- Task: the lower leg's bone in a walking robot, right side. It turns at the knee, is pulled by the knee's drive rod, and carries the ankle drive.
- Datum: knee axis at x = 0; x outward, y forward, z up.
- Knee: a hard pin, Ø20.04 here, runs along x between a bearing with its face at x = 12 and one at x = −29. The rod lies between the frame and the second one.
- Rod: turns on a 12 mm shoulder screw with M8 thread, at y 20.6, z 24.5, from the face at x = −16. Pull up to 8.2 kN; knee torque up to 169 N m.
- Ankle drive: axis at z = −105, output at x = 23, flange face at x = −3.5, Ø80 flange, Ø66 body, eight M3 on Ø73. It pulls a rod that runs down to the ankle at x = 35, with up to 10.6 kN.
- Ankle fork: meets the frame at z = −290, with four M5 at x −9 and 4, y ±13.
- Calf covers: M3 screws into the front and rear edges.
- 60 a year.

Everything here hangs on one plate, so its thickness is the main choice. I take 27 mm, from x = −16 to 11. That gives the knee pin a long press fit, the rod's M8 screw a deep thread, and the four fork screws a broad end face.

The knee hub has a radius of 29 mm and runs straight into a lobe round the rod's screw, so the lever is part of the bone. A 1 mm boss of Ø25 reaches the outer bearing and touches its inner ring only.

The ankle drive sinks into an Ø82 recess, 14.5 mm deep. A 12.5 mm ring is left behind it for the M3 threads, and the output stands 12 mm clear of the frame for its crank.

Below the drive a window of 30 × 84 mm saves weight. The two 12 mm legs beside it are bent most by the ankle's rod, which pulls 37.5 mm from the middle of the plate: 10.6 kN × 37.5 mm = 398 N m, or about 140 MPa.

The part is milled from 7075, worked from five sides: both flat ones, the front and rear edges for the covers' M3 threads, and the lower end for the fork's face and its M5 threads.

CAD program (CadQuery, mm):

```python
"""Shin frame right."""

import math
import cadquery as cq

SHIN = 370
ANKLE_DRIVE = 105
PITCH = {3: 0.5, 5: 0.8, 8: 1.25}  # ISO metric coarse
SLIP, LEAD = 0.04, 0.4  # play on a pilot, lead-in chamfer


class Hub(tuple):
    """A circle that an outline wraps: (u, v, r)."""


def profile(plane, *corners):
    """An outline from corners in counter-clockwise order: (u, v), (u, v, fillet radius) or a Hub. The first is a plain (u, v)."""
    wraps, lines = [c[2] if isinstance(c, Hub) else 0 for c in corners], []
    for a, ra, b, rb in zip(corners, wraps, corners[1:] + corners[:1], wraps[1:] + wraps[:1]):
        run = cq.Vector(b[0] - a[0], b[1] - a[1])
        turn = math.atan2(run.y, run.x) - math.acos((ra - rb) / run.Length)
        out = cq.Vector(math.cos(turn), math.sin(turn))
        lines.append([cq.Vector(*a[:2]) + out * ra, cq.Vector(*b[:2]) + out * rb])
    ways = [(b - a).normalized() for a, b in lines]
    for k, c in enumerate(corners):
        if len(c) > 2 and not wraps[k]:
            back = c[2] * math.tan(ways[k - 1].getAngle(ways[k]) / 2)
            lines[k - 1][1], lines[k][0] = lines[k - 1][1] - ways[k - 1] * back, lines[k][0] + ways[k] * back
    outline = plane.moveTo(lines[0][0].x, lines[0][0].y)
    for c, (a, b) in zip(corners, lines):
        if len(c) > 2:
            outline = outline.tangentArcPoint((a.x, a.y), relative=False)
        if (b - a).Length > 1e-6:
            outline = outline.lineTo(b.x, b.y)
    return outline.close()


def holes(body, face, spots, *steps):
    """Stepped holes that go down from a face: each step is a diameter and the depth that it reaches."""
    for d, depth in steps:
        body = body.cut(face.pushPoints(spots).circle(d / 2).extrude(-depth))
    return body


def tapped(body, face, spots, m, length, grip):
    """The threads that the screws go into, blind with room for the tap's lead."""
    deep = length - grip + 2 * PITCH[m]
    return holes(body, face, spots, (m, deep), (m - PITCH[m], deep + 2 * PITCH[m]))


# The ankle's module
MODULE_D = 80  # over the gear ring
MODULE_BODY = 66  # over the motor, which is the pilot
MODULE_MOUNT = 21.5 + 5
MODULE_CIRCLE = (MODULE_D + MODULE_BODY) / 2

# The crank-and-rod drive
ROD_THROW, ROD_PIN, ROD_THREAD, ROD_THREAD_LENGTH = 32, 12, 8, 8
PIN_SUNK = 1.5

KNEE_LEVER = 50  # with the leg straight, the levers point so far above the thigh's square
THIGH_BAR_X = 12
SHIN_PLATE = (-16, 11)
ANKLE_OUT_X = 23
SHIN_END = 80 - SHIN
FORK_HALF = 20
SHIN_BACK, SHIN_FRONT = -32, 22

turn = math.radians(KNEE_LEVER)
pin, half = (ROD_THROW * math.cos(turn), ROD_THROW * math.sin(turn)), SHIN_FRONT
inner, outer = SHIN_PLATE
thick = outer - inner

frame = profile(
    cq.Workplane("YZ", origin=(inner, 0, 0)),
    (half, SHIN_END), (half, -152, 12), Hub((0, -ANKLE_DRIVE, 46)), (half, -58, 12), (half, -26, 12), Hub((*pin, 11)), Hub((0, 0, 29)), (-half, -30, 12), (-half, -58, 12),
    Hub((0, -ANKLE_DRIVE, 46)), (SHIN_BACK, -144, 12), (SHIN_BACK, -262, 10), (-FORK_HALF, SHIN_END),
).extrude(thick)
frame = frame.union(cq.Workplane("YZ", origin=(outer, 0, 0)).circle(12.5).extrude(THIGH_BAR_X - outer))
frame = frame.cut(cq.Workplane("YZ", origin=(inner, -5, -202)).rect(30, 84).extrude(thick).edges("|X").fillet(7))

# Knee bore
frame = frame.cut(
    cq.Workplane("XY")
    .polyline([(inner, 0), (inner, 10 + LEAD), (inner + LEAD, 10), (THIGH_BAR_X, 10), (THIGH_BAR_X, 0)])
    .close()
    .revolve(360, (0, 0, 0), (1, 0, 0))
)

# Room for the ankle's module, its pilot bore and the threads of the ring that carries it
seat = ANKLE_OUT_X - MODULE_MOUNT
room, pilot = (MODULE_D + 2) / 2, (MODULE_BODY + SLIP) / 2
frame = frame.cut(
    cq.Workplane("XY", origin=(0, 0, -ANKLE_DRIVE))
    .polyline([
        (outer, 0), (outer, room + LEAD), (outer - LEAD, room), (seat, room),
        (seat, pilot + LEAD), (seat - LEAD, pilot), (inner, pilot), (inner, 0),
    ])
    .close()
    .revolve(360, (0, 0, 0), (1, 0, 0))
)
frame = frame.cut(
    cq.Workplane("YZ", origin=(seat, 0, -ANKLE_DRIVE))
    .polarArray(MODULE_CIRCLE / 2, 22.5, 360, 8)
    .circle(3 / 2)
    .extrude(inner - seat)
)

# Knee pin
deep = PIN_SUNK + ROD_THREAD_LENGTH + 2 * PITCH[ROD_THREAD]
frame = holes(
    frame, cq.Workplane("ZY", origin=(inner, pin[0], pin[1])), [(0, 0)],
    (ROD_PIN + SLIP, PIN_SUNK), (ROD_THREAD, deep), (ROD_THREAD - PITCH[ROD_THREAD], deep + 2 * PITCH[ROD_THREAD]),
)

# Fork screws
frame = tapped(frame, cq.Workplane("YX", origin=(0, 0, SHIN_END)), [(y, x) for x in (-9, 4) for y in (-13, 13)], 5, 30, 20)

# Screws of the calf shells, outer and inner
for x in (5.5, -10.5):
    frame = tapped(frame, cq.Workplane("XZ", origin=(0, SHIN_BACK, 0)), [(x, -170), (x, -252)], 3, 8, 3)
    frame = tapped(frame, cq.Workplane("ZX", origin=(0, SHIN_FRONT, 0)), [(-192, x), (-268, x)], 3, 8, 3)

result = frame
```
